We need the landing skid for a spraying drone: one foot along the ground and a leg at each end. Two per drone, 2,000 a year, and the same piece should serve left and right.

Everything lies in one plane, which leans 13° from upright. Measure from the corner where the front leg's axis meets the foot's axis: x rearward along the foot, y up the plane. The front leg ends at (55.5, 428.9) and leans 7.4° rearward. The rear leg ends at (634.1, 393.7) and leans 12° forward. Both ends go 29 mm into sockets bored 24.1, and M4 bolts cross them square to the plane at (53.2, 411.1) and (637.9, 376.1).

Two foam sleeves, 145 long with a 23 mm bore, stretch onto the straight of the foot. The worst landing puts 650 N on each leg. It stands in wet, sprayed crops.

Since both legs and the foot share a plane, one tube with two bends does the job, and turned over it fits the other side.

The sockets fix the outside at 24 mm. I take a 1.5 mm wall in 6061. The foot stands up to 113 mm sideways from a socket's mouth, so 650 N bends the leg by 74 N·m. Divided by 562 mm³ that is about 130 MPa, and the aged tube yields at 276.

The bends turn 97° and 102° at a radius of 48 mm, twice the diameter. Between them the foot keeps about 604 mm of straight, enough for both sleeves.

The tube is bent in the T4 temper and aged to T6 afterwards, as T6 tube may crack at this radius. Annealed tube won't do, since ageing alone doesn't harden it. The cross holes are 5 mm for M4, which takes up some spring-back, and are drilled after bending so that they stand square to the plane. 6061 resists weather well, but copper sprays and fertilisers pit it when it is bare, most of all under the wet sleeves. So the tube is anodised, 20 µm thick, and sealed, once it is aged and drilled. That adds about 0.02 mm to the outside, and the sockets still clear it by 0.08 mm.

CAD program (build123d, mm):

```python
"""Skid."""

import math
from collections import namedtuple
from build123d import *

PITCH = {3: 0.5, 4: 0.7, 5: 0.8, 6: 1, 10: 1.5}
SINK = 1
LEAD_IN = 0.4
LEAN = 12  # both beams lean forward
FRONT = Pos(0, -248, 494) * Rot(LEAN, 0, 0)
REAR = Pos(0, 259, 445) * Rot(LEAN, 0, 0)
FRONT_HINGE_X, REAR_HINGE_X = 249, 270
CHEEK_TOP = 45
SKID_D = 24
SKID_WALL = 1.5  # 6061, bent in T4, aged to T6, drilled, then anodised 0.02 thick and sealed
SKID_BEND = 48
FOOT_D = 34
FRONT_LEG_AT, REAR_LEG_AT, REAR_LEG_SPLAY, SKID_TOE_Y = (-64, -35), (-62, 35), 13, -332
LEG_SEAT = 8
LEG_BOLT_AT = 26
DOWN, UP = (0, 0, -1), (0, 0, 1)
Bore = namedtuple("Bore", "at along d depth kind", defaults=["plain"])  # kind: plain, ream, tap, blind tap, sunk, flat


def sin(degrees):
    return math.sin(math.radians(degrees))


def cos(degrees):
    return math.cos(math.radians(degrees))


def spot(frame, x=0, y=0, z=0):
    return (frame * Pos(x, y, z)).position


def way(frame, *direction):
    return (spot(frame, *direction) - frame.position).normalized()


def outline(points, r=0, inset=0):
    """A closed wire through corners (x, y) or (x, y, radius), moved inward by inset."""
    corners = [Vector(p[0], p[1]) for p in points]
    sense = math.copysign(1, sum(a.cross(b).Z for a, b in zip(corners, corners[1:] + corners[:1])))
    runs = []
    for k, p in enumerate(corners):
        come, go = (p - corners[k - 1]).normalized(), (corners[(k + 1) % len(corners)] - p).normalized()
        turn = math.atan2(come.cross(go).Z, come.dot(go))
        left = Vector(0, 0, 1).cross(come + go).normalized()
        p = p + left * (sense * inset / math.cos(turn / 2))
        radius = points[k][2] if len(points[k]) > 2 else r
        radius = radius and max(radius - inset * math.copysign(1, turn * sense), 0.3)
        reach, sag = radius * abs(math.tan(turn / 2)), radius * (1 / math.cos(turn / 2) - 1)
        runs.append((p - come * reach, p + left * math.copysign(sag, turn), p + go * reach))
    edges = []
    for k, (start, middle, end) in enumerate(runs):
        edges.append(Edge.make_line(runs[k - 1][2], start))
        if (end - start).length > 1e-6:
            edges.append(Edge.make_three_point_arc(start, middle, end))
    return Wire(edges)


def lathed(profile):
    """A body of revolution about z from corners (r, z)."""
    return Solid.revolve(Plane.XZ * Face(outline(profile)), 360, Axis.Z)


def bores(holes):
    """What the drills, reamers and taps take away; threads stand at their major diameter."""
    cuts = []
    for hole in holes:
        r, profile = hole.d / 2, [(0, -0.5), (hole.d / 2, -0.5), (hole.d / 2, hole.depth)]
        if sink := {"sunk": SINK, "ream": LEAD_IN, "flat": LEAD_IN}.get(hole.kind):
            profile[1:2] = [(r + sink, -0.5), (r + sink, 0), (r, sink)]
        if hole.kind == "blind tap":
            r, deep = (hole.d - PITCH[hole.d]) / 2, hole.depth + 3 * PITCH[hole.d]
            profile += [(r, hole.depth), (r, deep), (0, deep + 0.6 * r)]
        else:
            profile += [(0, hole.depth + 0.6 * r * (hole.kind != "flat"))]
        cuts.append(Plane(Vector(hole.at), z_dir=Vector(hole.along)) * lathed(profile))
    return cuts


FRONT_FOOT = FRONT * Pos(FRONT_HINGE_X, 0, -CHEEK_TOP)  # the underside of each right block
REAR_FOOT = REAR * Pos(REAR_HINGE_X, 0, -CHEEK_TOP)


def skid_corners():
    """Front leg top, toe, heel and rear leg top of the right skid: they lie in one plane."""
    front, rear = spot(FRONT_FOOT, *FRONT_LEG_AT), spot(REAR_FOOT, *REAR_LEG_AT)
    down = way(REAR, sin(REAR_LEG_SPLAY), 0, -cos(REAR_LEG_SPLAY))
    heel = rear + down * ((FOOT_D / 2 - rear.Z) / down.Z)
    level = (rear - front).cross(down).cross(Vector(UP))
    return front, heel + level * ((SKID_TOE_Y - heel.Y) / level.Y), heel, rear


SKID_CORNERS = skid_corners()
SKID_NORMAL = (SKID_CORNERS[2] - SKID_CORNERS[1]).cross(SKID_CORNERS[0] - SKID_CORNERS[1]).normalized()
SKID_PLANE = Plane(SKID_CORNERS[1], x_dir=SKID_CORNERS[2] - SKID_CORNERS[1], z_dir=SKID_NORMAL)
SKID_FLAT = [SKID_PLANE.to_local_coords(p) for p in SKID_CORNERS]
SKID_LEGS = [(SKID_FLAT[a], (SKID_FLAT[b] - SKID_FLAT[a]).normalized()) for a, b in ((0, 1), (3, 2))]
SKID_HOLES = [Bore(top + down * LEG_BOLT_AT + Vector(0, 0, SKID_D / 2), DOWN, 5, SKID_D + 1) for top, down in SKID_LEGS]

ends = [top + down * LEG_SEAT for top, down in SKID_LEGS]
with BuildPart() as skid:
    with BuildLine():
        FilletPolyline(*((p.X, p.Y) for p in (ends[0], SKID_FLAT[1], SKID_FLAT[2], ends[1])), radius=SKID_BEND)
    with BuildSketch(Plane(ends[0], z_dir=SKID_LEGS[0][1])):
        Circle(SKID_D / 2)
        Circle(SKID_D / 2 - SKID_WALL, mode=Mode.SUBTRACT)
    sweep()
    add(bores(SKID_HOLES), mode=Mode.SUBTRACT)

result = skid.part
```
